Pivot pin for the right lifting arm of a concrete screed robot. The arm swings between two welded lugs.

- Lugs: 8 mm thick, 35 mm apart, with reamed 16 mm holes.
- Arm: 27 mm wide over its bush flanges, with 16 mm polymer bushes. It may stand anywhere in the gap.
- Up to 10.5 kN across the pin if the blade snags.
- The pin goes in from the outboard side with the wheel on. The tyre's flank stands 69 mm from the lug's outer face.
- It must come out on site with hand tools, and must not work loose.
- Paint on the lugs can add some tenths of a millimetre to the width over them.
- Wet and gritty. 200 a year.

The wide gap bends the pin. With supports 43 mm apart and the load spread over 27 mm, the moment is 5.25 kN × 14.75 mm = 77 N·m. That makes about 195 MPa in a 16 mm pin, which C45 takes and soft mild steel barely would.

I turn it from bar to 15.95 mm, for an easy fit in the reamed holes. A 22 mm head, 4 mm thick, stops it on the outboard lug. At the other end a groove 12 mm in diameter and 1.35 mm wide takes a snap clip, so a screwdriver frees it.

The groove begins 53.5 mm from the head. The lugs and gap use 51 mm, a shim under the clip 2 mm, and 0.5 mm is play; where the paint is thick, a thinner shim goes in. The whole pin is 62.5 mm long, so it passes between lug and tyre. Zinc plating keeps rust from locking it in.

The part in build123d (millimetres):

```python
"""Long arm pin."""

from build123d import *

LUG_T = 8
FORK_GAP = 25
ROCK_D = 25
ROCK_BOSS_L = 100
ROCK_BUSH = (ROCK_D, 30, 32, 35, 2.5)
ROCK_GAP = ROCK_BOSS_L + 2 * ROCK_BUSH[4] + 1.5
PIVOT_D, PIN_D, PIN_PLAY, CLIP_PLAY, END_PLAY = 16, 12, 0.05, 0.05, 0.5
SHIM_T = 2  # under each clip; a thinner one is fitted where the plates and their coat come out thick
PIVOT_BUSH = (PIVOT_D, 18, 12, 24, 1)
ARM_W = 25
ARM_GAPS = [ARM_W + 2 * PIVOT_BUSH[4] + play for play in (2.5, 8)]  # the left forks locate the arms; the right ones take up the weldments' tolerance


def outline(*corners):
    """A flat shape through corners (x, y), or (x, y, radius) where they are rounded."""
    with BuildSketch() as shape:
        Polygon(*[c[:2] for c in corners], align=None)
        for x, y, radius in (c for c in corners if len(c) == 3):
            fillet(shape.vertices().sort_by_distance((x, y, 0))[0], radius)
    return shape.sketch


def spin(profile, mode=Mode.ADD):
    """Revolves a profile of (radius, z) corners about z."""
    revolve(Plane.XZ * outline(*profile), Axis.Z, mode=mode)


def stepped(*steps):
    """A shaft's outline from (diameter, from, to) lengths, with a lead-in chamfer on each corner that stands out."""
    line = []
    for k, (d, start, end) in enumerate(steps):
        before, after = steps[k - 1][0] if k else 0, steps[k + 1][0] if k + 1 < len(steps) else 0
        first, last = min(1, max(d - before, 0) / 4), min(1, max(d - after, 0) / 4)
        line += [(d / 2 - first, start), (d / 2, start + first)] if first else [(d / 2, start)]
        line += [(d / 2, end - last), (d / 2 - last, end)] if last else [(d / 2, end)]
    return line


def solid_of(line):
    return [(0, line[0][1]), *line, (0, line[-1][1])]


CLIPS = {ROCK_D: (23.9, 31, 1.2), PIVOT_D: (12, 23, 1.3), PIN_D: (9, 18.5, 1.1)}  # groove, outside, thickness
ROCK_PIN, ARM_PIN, LONG_ARM_PIN, CLEVIS_PIN = [(d, gap + 2 * LUG_T + SHIM_T + END_PLAY) for d, gap in ((ROCK_D, ROCK_GAP), (PIVOT_D, ARM_GAPS[0]), (PIVOT_D, ARM_GAPS[1]), (PIN_D, FORK_GAP))]


def pin_line(d, grip):
    return stepped((d - PIN_PLAY, -grip - 5, 0), (d + 6, 0, 4))


def headed_pin(d, grip):
    groove, _, clip = CLIPS[d]
    with BuildPart() as pin:
        spin(solid_of(pin_line(d, grip)))
        spin([(groove / 2, -grip), (d, -grip), (d, -grip - clip - CLIP_PLAY), (groove / 2, -grip - clip - CLIP_PLAY)], Mode.SUBTRACT)
    return pin.part


result = headed_pin(*LONG_ARM_PIN)
```
